- Rims one side disc of a fire-hose reel, so that hose and hands never meet the disc's cut edge.
- Disc: steel, 580 mm across and 3 mm thick, cut out between six spokes. The rim should also stiffen it.
- The outer layer of hose reaches 281 mm from the axis and must not rub on the rim as it winds.
- A cross-tie passes 329 mm from the axis.
- The reel's stand is 50 mm outside the disc.
- Turned at about 35 rpm, with wet hose dragged over the rim.
- Forty a year.

A round tube gives the hose a smooth edge from any side, and stiffens a thin disc far more than a flat strip of the same weight. I take 20 × 2 mm tube in S235, the same steel as the disc, so they weld and paint together.

It is rolled to 300 mm centre-line radius. The inside of the ring then meets the disc's edge at 290 mm, and the tube sits centred on the 3 mm sheet. It stands 9 mm outside the last layer of hose. The finished reel is 620 mm across and passes the cross-tie with 19 mm to spare.

A radius of fifteen tube diameters rolls easily without flattening. The ring is cut with a 0.6 mm gap, which the weld closes, so it can be sprung round the disc before it is tacked.

The model, in CadQuery:

```python
"""Reel hoop."""

import math
import cadquery as cq

HOOP_GAP = 0.6
DISC_D = 580
REEL_HOOP = (DISC_D / 2 + 10, 20, 2)  # radius, tube and wall


def hoop(radius, diameter, wall):
    """A tube rolled to a ring, with its seam on +x."""
    gap = math.degrees(HOOP_GAP / radius)
    return (
        cq.Workplane("XZ")
        .moveTo(radius, 0)
        .circle(diameter / 2)
        .moveTo(radius, 0)
        .circle(diameter / 2 - wall)
        .revolve(360 - gap, (0, 0, 0), (0, 1, 0))
        .rotate((0, 0, 0), (0, 0, 1), gap / 2)
    )


result = hoop(*REEL_HOOP)
```
